- Takes 1000 A from a customer's busbar to an upright contact plate.
- Datum: centre of the M16 terminal bolt, on the bar's centreline. The busbar hole is 17.
- The contact plate has a tenon 48 long and 6 thick, lengthwise on the centreline, centred 83.5 from the datum. It is to be fixed permanently into the bar.
- The bar lies flat on an insulator and is held by four M6 screws, 68.5 and 98.5 from the datum, 17 either side.
- An earthed steel edge runs parallel, 32 from the centreline and 10 behind the bar's back face. Keep 12 clear.
- Aim for at most 3.5 A/mm² in the full section.
- Indoors, never sealed. 30,000 a year.

At 3.5 A/mm², 1000 A needs 286 mm². The earthed edge limits the width: at 50 the gap is √(7² + 10²) = 12.2 mm, while 52 would leave 11.7. So the bar is 50 × 6, or 300 mm².

It is cut from hard-drawn copper busbar of that width. The die only pierces the holes and shears the ends, giving 137 mm of length with 24 beyond the bolt. Tin keeps the bolted joint from tarnishing.

The slot is 48.2 × 6.2, a close fit for brazing the tenon. Each web between slot and screw hole is 10.7 mm. The 6.4 screw holes leave 4.8 mm to the edge.

The model, in FreeCAD:

```python
"""Terminal bar.

The origin is midway between the disconnector's two terminals, on the bar's back face.
x runs along the centreline to the terminal end; the brief's datum, the bolt's centre, is at x = 131.
"""

import FreeCAD as App
import Part
from FreeCAD import Vector

BOTH = (-1, 1)
MID = 155  # half the length over the terminals
BAR_W, BAR_T, BAR_START = 50, 6, 18
BOLT_UP, BOLT_HOLE = 131, 17  # stud M16, for a lug or busbar with a 17 hole
TONGUE_UP = 47.5
TONGUE_T = 6
TENON_L, TENON_PLAY = 48, 0.2  # brazed into the bar
SCREWS = [(TONGUE_UP + a * 15, b * 17) for a in BOTH for b in BOTH]
SCREW_HOLE = 6.4

bar = Part.makeBox(MID - BAR_START, BAR_W, BAR_T, Vector(BAR_START, -BAR_W / 2, 0))

# the cutters stand out 1 mm on both sides
cutters = [Part.makeCylinder(BOLT_HOLE / 2, BAR_T + 2, Vector(BOLT_UP, 0, -1))]
for x, y in SCREWS:
    cutters.append(Part.makeCylinder(SCREW_HOLE / 2, BAR_T + 2, Vector(x, y, -1)))
slot_l, slot_w = TENON_L + TENON_PLAY, TONGUE_T + TENON_PLAY
cutters.append(
    Part.makeBox(slot_l, slot_w, BAR_T + 2, Vector(TONGUE_UP - slot_l / 2, -slot_w / 2, -1))
)

result = bar.cut(cutters)
Part.show(result)
```
